We need the piece that hangs a toy car's axle under its deck. There are four in each car, two per axle, so 80,000 a year. Take the axle's centre as datum. The axle is 2.0 mm steel and turns at up to 875 rpm. The deck is 3 mm plywood with its top face 19.5 mm above the datum. It has an open slot, 2.95 mm wide, that ends directly above the axle; beyond that end at least 9 mm of deck is solid. The floor is 18.5 mm below the datum. A 6.5 mm collar rubs on the inner face, and a 5.1 mm wheel boss stands 1.7 mm off the outer face. A leaning hand puts up to 34 N on each support. A child fits it without glue. Use is dry, and cost matters more than bearing life.

The piece must hold an axle and grip a deck, and both jobs fit in one flat plate. I laser-cut it from 3 mm plywood, so the bearing costs only a hole.

The hole is 2.2 mm for the 2.0 mm axle. At 34 N the wood bears 34/(2 x 3) = 5.7 MPa. The load pushes the axle up, where 15 mm of wood stands between hole and deck. Only 2.2 mm is needed below, because that side just carries the axle when the car is lifted.

The plate is 18 mm wide. A slot from one edge to its middle laps with the deck's slot, and a rounded head rises 8 mm above the deck to close the joint. Four small nubs stand 0.1 mm into the slot and crush as it slides on, which takes up variation in the sheet. Chamfers of 0.4 mm at the mouth help a child start it. The lower corners have a 6 mm radius.

CAD program (build123d, mm):

```python
"""Axle support.

The origin is level with the deck's top face, midway across the plate, and y points up: the axle's centre is at y = -19.5.
"""

from build123d import *

T = 3  # as gauged on each batch, 2.7 to 3.3: the slot follows it, the axle's hole doesn't
SLOT = T - 0.05  # across the sheet
NUB_H, NUB_R = 0.1, 1.5  # nubs in the slot crush, and take up 0.1 either way within a batch
EASE = 0.4  # lead-in at the slot's mouth
SIDES = (-1, 1)
WHEEL_D = 37
AXLE_Z = WHEEL_D / 2
BEARING_D = 2.2  # the axles run in the bare wood
DECK_Z = 38
SUPPORT_W = 18
SUPPORT_H = 8
SUPPORT_FOOT = 3.3
SUPPORT_R = 6


def outline(corners):
    """A face through corners (x, y) or (x, y, radius)."""
    with BuildSketch() as sketch:
        with BuildLine():
            Polyline([c[:2] for c in corners], close=True)
        make_face()
        for x, y, radius in (c for c in corners if len(c) == 3):
            fillet(sketch.vertices().sort_by_distance((x, y, 0))[0], radius)
    return sketch.sketch


def symmetric(corners):
    """A face from the corners of its right half."""
    return outline([*corners, *((-x, *rest) for x, *rest in reversed(corners) if x)])


def corners_near(sketch, points):
    return [sketch.vertices().sort_by_distance(Vector(point))[0] for point in points]


def pair(place, width):
    """The two corners of a slot's mouth."""
    return [(place * Pos(s * width / 2, 0)).position for s in SIDES]


def cross_lap(depth):
    """A slot from its floor at the origin out along +y, with two pairs of nubs."""
    with BuildSketch() as sketch:
        Rectangle(SLOT, depth + T, align=(Align.CENTER, Align.MIN))
        with Locations(*((s * (SLOT / 2 + NUB_R - NUB_H), depth * part) for s in SIDES for part in (0.25, 0.7))):
            Circle(NUB_R, mode=Mode.SUBTRACT)
    return sketch.sketch


half, axle = SUPPORT_W / 2, AXLE_Z - DECK_Z
with BuildPart() as support:
    with BuildSketch() as face:
        add(symmetric([(half, axle - SUPPORT_FOOT, SUPPORT_R), (half, SUPPORT_H - half)]))
        with Locations((0, SUPPORT_H - half)):
            Circle(half)
        with Locations(Location((0, -T / 2), 90)):
            add(cross_lap(half), mode=Mode.SUBTRACT)  # takes the deck
        chamfer(corners_near(face, pair(Location((-half, -T / 2), 90), SLOT)), EASE)
        with Locations((0, axle)):
            Circle(BEARING_D / 2, mode=Mode.SUBTRACT)
    extrude(amount=T / 2, both=True)

result = support.part
```
